A small work catamaran carries all its equipment on two parallel lengthwise rails, 264 mm between centres. This is one of them; 40 are needed a year.

Distances are from the front end:
- Equipment plates lie on top from 0 to 750 mm. M6 bolts pass vertically through the rail's centreline at 15, 228, 292, 380, 495, 668 and 732 mm, and are tightened fully.
- At 268 and 602 mm a cross member meets the inner side and an outrigger beam the outer side. Both are 40 mm high, welded on, and flush with the rail above and below.
- Under the same two stations, leg brackets are welded to the underside.
- Two people may lift the loaded boat by the rails' ends, which puts 110 N on each end.
- Spray, rain and harbour water.

The rail must weld flush to 40 mm members and take clamped bolts anywhere along its length. A 40 × 40 × 2 mm square tube in 6063-T6, sawn to 750 mm, gives flat faces on all four sides and welds well.

Lifting is a light load: 110 N × 268 mm = 29.5 N m at the first cross member, over a section modulus of 3,670 mm³, is 8 MPa. The joints decide the section, not the bending.

The bolts are the real problem, since a tightened M6 would dent a hollow tube. The seven holes are therefore 10.2 mm and run through both walls, to take 10 mm crush sleeves. Each hole has a 1.5 mm chamfer in both outer faces, which holds the sleeve's weld so that it can be dressed flush and the plates lie flat. All holes lie on the centreline and are drilled in a jig, and left and right rails are the same piece.

The model, in CadQuery:

```python
"""Rail."""

import cadquery as cq

TUBE, TUBE_WALL = 40, 2
RAIL_L = 750
DECK_BOLT_Y = (15, 228)
WINCH_BOLT_Y = (292, 380)
SLEEVE_HOLE = 10.2
WELD_CHAMFER = 1.5  # round each sleeve; the weld is dressed flush
REEL_Y = 495
WIND_Y = 700
WIND_BOLT = 32
RAIL_BOLT_Y = (*DECK_BOLT_Y, *WINCH_BOLT_Y, REEL_Y, WIND_Y - WIND_BOLT, WIND_Y + WIND_BOLT)


def square_tube(size, wall, length):
    inner = size - 2 * wall
    return cq.Workplane("ZX").rect(size, size).rect(inner, inner).extrude(length)


def round_piece(*profile):
    """A turned shape from its (radius, height) corners."""
    return cq.Workplane("XZ").polyline(profile).close().revolve(360, (0, 0), (0, 1))


def sleeve_seat(d, across):
    """A hole through a square tube, with a weld chamfer in both faces."""
    r, face = d / 2, across / 2
    return round_piece((0, -face), (r + WELD_CHAMFER, -face), (r, WELD_CHAMFER - face), (r, face - WELD_CHAMFER), (r + WELD_CHAMFER, face), (0, face))


rail = square_tube(TUBE, TUBE_WALL, RAIL_L)
seat = sleeve_seat(SLEEVE_HOLE, TUBE)
for y in RAIL_BOLT_Y:
    rail = rail.cut(seat.translate((0, y, 0)))

result = rail
```
